- Closes the top of a vehicle's nose and carries its three hand controls. It comes off for service.
- Datum: the middle of an upright wall behind it; distances run forward, left and right as seen from the front.
- It lies on a steel frame with an opening from 29 to 185 forward and 266 to each side. The frame's outer edge is 300 to each side and 220 forward, with R55 corners; a border about 14 wide stays visible. From 58 forward back to the wall, this border climbs on each side as a cheek, whose inner face is 286 from the middle.
- M4 threads in the frame: 275 to each side at 15 and 145; on the middle line at 15 and 196.
- Emergency stop: 70 forward, 214 left. Battery cut-off: 87 forward, 148 right. Reset: 93 forward, 250 right. All have 22 mm necks, with switch blocks locked on from below.
- Someone may strike a button with 300 N; it shouldn't feel soft.
- 100 a year.

Stiffness under a struck button decides the thickness. The sheet spans 156 mm across the opening. Under 300 N a 2 mm steel sheet gives 0.185 × 300 × 156² / (206,000 × 2³) = 0.8 mm; 1.5 mm would give nearly 2. So it is 2 mm S235, laser-cut and powder coated, with no bends.

It measures 570 × 205. That leaves the frame's border visible, and the front corners, at R41, run parallel to the nose's R55. It stops 1 mm short of the wall behind and of the cheek on each side, so it lifts straight out.

The controls get 22.3 holes, the usual size for their necks. Six 4.5 holes take the screws: two at each side, and one in front and one behind on the middle line, where the long edges would otherwise be free.

CAD program (build123d, mm):

```python
"""Control deck. Forward is -y, and right is +x. The wall behind it stands at y = -465, and the frame's top is z = 0."""

from build123d import *

CLEAR = {3: 3.4, 4: 4.5, 5: 5.5, 6: 6.6, 8: 9}  # clearance holes, ISO 273
PANEL_HOLE = 22.3  # IEC 60947-5-1
HALF = 300
CORNER = 55
NOSE_Y = -685
SEAM = 1
RISER_Y = -465
RIM_W = 14
DECK_T = 2
DECK_SCREWS = [(x, y) for x in (-275, 275) for y in (-610, -480)] + [(0, -661), (0, -480)]
STOP_AT, PALM_AT, RESET_AT = (-214, -535), (148, -552), (250, -558)


def both(half):
    """A symmetric outline from its right half."""
    return half + [(-p[0], *p[1:]) for p in reversed(half)]


def outline(plane, corners):
    """A sketch through the corners (u, v), or (u, v, radius) where they are rounded."""
    area = sum(a[0] * b[1] - a[1] * b[0] for a, b in zip(corners, corners[1:] + corners[:1]))
    with BuildSketch(plane) as sketch:
        Polygon(*[p[:2] for p in (corners if area > 0 else corners[::-1])], align=None)
        for u, v, radius in [p for p in corners if len(p) > 2]:
            fillet(sketch.vertices().sort_by_distance((u, v, 0))[0], radius)
    return sketch.sketch


def drill(plane, places, diameter, depth=20):
    """Holes that reach the depth to both sides of a plane."""
    with Locations(plane), Locations(*places):
        Hole(diameter / 2, depth)


edge = HALF - RIM_W - 1
with BuildPart() as deck:
    extrude(outline(Plane.XY, both([(edge, NOSE_Y + RIM_W, CORNER - RIM_W), (edge, RISER_Y - SEAM, 2)])), DECK_T)
    drill(Plane.XY, [STOP_AT, PALM_AT, RESET_AT], PANEL_HOLE)
    drill(Plane.XY, DECK_SCREWS, CLEAR[4])

result = deck.part
```
